The landing skids of a small drone are open aluminium tubes, 6 mm outside and 4 mm inside. A soft foam sleeve, 23 mm across, covers the last 65 mm of each tube and ends flush with it. I need something to close the tube's end, keep grass and grit out, and cover the cut edge.

It must hold through landings and handling, yet pull off by hand when the foam is changed. It will see wet grass and temperatures from -10 to 40 °C. Each craft has four open ends, which makes 12,000 pieces a year.

A soft plug does this with no other fixing, so I mould the cap in TPE as one piece.

The plug is 4.4 mm across in a 4 mm bore. That squeezes it by 0.2 mm all round, and friction holds it. It is 8 mm long, and its last millimetre tapers by 0.4 mm a side to start it into the tube.

The head is 7.4 mm across, so it covers the 6 mm tube's cut edge and laps 0.7 mm over the end of the foam. It stands 2.6 mm proud, with a bevelled rim and a small blind recess in its outer face. The mould parts under the head and needs no slide.

The part in build123d (millimetres):

```python
"""Skid cap."""

from build123d import *

SKID_D = 6
SKID_WALL = 1


def spin(points):
    """Returns the body of revolution of an (r, z) outline, without adding it to the piece that is being built."""
    with BuildSketch(Plane.XZ) as section:
        with BuildLine():
            Polyline(*points, close=True)
        make_face()
    return revolve(section.sketch, Axis.Z, mode=Mode.PRIVATE)


plug = SKID_D / 2 - SKID_WALL + 0.2
with BuildPart() as cap:
    add(spin([(0, -8), (plug - 0.4, -8), (plug, -7), (plug, 0), (SKID_D / 2 + 0.7, 0), (SKID_D / 2 + 0.6, 2), (SKID_D / 2, 2.6),
              (1.3, 2.6), (1.2, 0.6), (0, 0.6)]))

result = cap.part
```
